Inside a U-shaped steel yoke 88 mm high, a rear magnet and two side magnets attract each other, and something in each rear corner must keep them apart and guide them as a non-magnetic screw jig lets each one down from inside the U, square onto its steel face. Measured from the yoke's centre plane (x) and the case's front edge (y), the steel's inside faces are at x 28.1 and y 57.7 mm with an 8 mm radius between them, the rear magnet's edge belongs at x 12 and the side magnet's at y 29, and both magnets stand 10 mm off the steel, which is also the room available. It must not divert the field, and with two per product the need is 3,000 a year.

Only two edges do any work here: one beside the rear magnet and one behind the side magnet. An angle bent from sheet gives both. Aluminium 5052-H32 is non-magnetic, bends well and needs no tooling beyond a laser and a press brake.

The sheet is 3.04 mm thick, so the edges bear on the magnets close to the steel and stay well within the 10 mm of room. The short leg ends at x 12.4 and leaves the rear magnet 0.4 mm of play. The long leg ends at y 29, exactly where the side magnet must stop as it is drawn backward.

The inside radius is 5.5 mm, which makes the outside 8.54 mm. That clears the steel's 8 mm corner, so both legs lie flat on the yoke.

The angle runs the full 88 mm, so its edges lie along a magnet's whole height. Being 3.04 mm thick, they guide it only over the last 3 mm of its way to the steel; until then the jig alone must keep it in line. The edges don't hold it back, so the jig must do that right up to the steel, where the pull reaches about 300 N. Its ends are alike, and the same piece turned end for end fits the other corner.

The part in CadQuery (millimetres):

```python
"""Spacer. Lines a corner of the yoke: one edge guides the rear magnet, the other stops a side magnet, which is drawn toward it."""

import cadquery as cq

MAGNET_T, MAGNET_W, MAGNET_L, GLUE = 10, 24, 88, 0.1
POLE_X = 18
POLE_Y = 47.6
SIDE_MAGNET_Y = 17
YOKE_X = POLE_X + MAGNET_T + GLUE
YOKE_Y = POLE_Y + MAGNET_T + GLUE
SPACER_T, SPACER_R, SPACER_PLAY = 3.04, 5.5, 0.4
SPACER_X, SPACER_Y = MAGNET_W / 2 + SPACER_PLAY, SIDE_MAGNET_Y + MAGNET_W / 2  # the edges that guide the magnets

inside_x, inside_y = YOKE_X - SPACER_T, YOKE_Y - SPACER_T

spacer = (
    cq.Workplane("XY")
    .polyline([
        (SPACER_X, YOKE_Y),
        (SPACER_X, inside_y),
        (inside_x, inside_y),
        (inside_x, SPACER_Y),
        (YOKE_X, SPACER_Y),
        (YOKE_X, YOKE_Y),
    ])
    .close()
    .extrude(MAGNET_L)
    .edges("|Z and >X and >Y")
    .fillet(SPACER_R + SPACER_T)
    .edges(cq.selectors.NearestToPointSelector((inside_x, inside_y, MAGNET_L / 2)))
    .fillet(SPACER_R)
)

result = spacer
```
